- Labels and finishes the control end of a rack unit's steel front, and keeps a loose display pane in place.
- Datum: x from the unit's middle, z up from its underside; mm.
- Free area: x=99.7 (an outlet's flange) to 215 (tray screws); the front is 42.8 high.
- Pane: 24.6 x 19, flush with the steel, at (129,23). The display behind it is 20.2 x 16.
- Holes in the steel: button 12.2 at (150,23), lamp 3.6 at (129,36), reset 1.6 at (111,8).
- Jacks standing 1 proud: 13.6 x 16.2 at (168.7,30.5) and 16 x 13.6 at (168,10.7).
- Fingers press the button beside it; no other load.
- Indoors, 0 to 40 °C.
- One per unit, 20,000 a year.

A printed label that also retains a pane can be a single film: polycarbonate V0, 0.25 mm, with adhesive on its back, cut on a steel-rule die. At 112 x 38 mm with 2 mm corners it fits between the outlet and the tray screws.

The display opening is 22.4 x 17 mm. It shows the whole display and still laps the pane by 1.1 mm at the sides and 1 mm above and below, which holds it in.

Round the jacks the film keeps 0.5 mm clear. Closed openings would leave strips of only 1.3 mm above the upper jack and 1.0 mm below the lower one, which would tear in cutting or peel. Both openings therefore run out to the film's edge, leaving a sound 3.9 mm web between them.

The button and lamp holes match the steel. The reset hole is 3 mm, so the film need not line up exactly with the pinhole.

The part in CadQuery (millimetres):

```python
"""Overlay. The origin is the middle of its glued back: x runs as in the brief, y is the brief's z, and z points out from the steel."""

import cadquery as cq

HEIGHT = 44
SHEET = 1.2
WALL = HEIGHT - SHEET  # height of the steel front
OVERLAY_AT, OVERLAY, OVERLAY_R, FILM, JACK_GAP = (157, WALL / 2), (112, 38), 2, 0.25, 0.5
DISPLAY_AT = (129, 23)
WINDOW, WINDOW_R = (22.4, 17), 1
LAMP_AT = (129, 36)
LAMP_HOLE = 3.6
BUTTON_AT = (150, 23)
BUTTON_D = 11.2
BUTTON_HOLE = BUTTON_D + 1
RESET_AT = (111, 8)
RESET_RING = 3
ETHERNET_AT = (168.7, 30.5)
ETHERNET = (13.6, 16.2)
SERIAL_AT = (168, 10.7)
SERIAL = (16, 13.6)


def grown(size, by):
    return size[0] + 2 * by, size[1] + 2 * by


def rounded(at, size, r):
    return cq.Workplane("XY").center(*at).rect(*size).extrude(FILM).edges("|Z").fillet(r)


overlay = rounded(OVERLAY_AT, OVERLAY, OVERLAY_R)
overlay = overlay.cut(rounded(DISPLAY_AT, WINDOW, WINDOW_R))
for at, d in (BUTTON_AT, BUTTON_HOLE), (LAMP_AT, LAMP_HOLE), (RESET_AT, RESET_RING):
    overlay = overlay.cut(cq.Workplane("XY").center(*at).circle(d / 2).extrude(FILM))
for (x, z), size, s in (ETHERNET_AT, ETHERNET, 1), (SERIAL_AT, SERIAL, -1):  # open to the film's edge
    overlay = overlay.cut(rounded((x, z + s * 2), grown((size[0], size[1] + 4), JACK_GAP), JACK_GAP))

result = overlay.translate((-OVERLAY_AT[0], -OVERLAY_AT[1], 0))
```
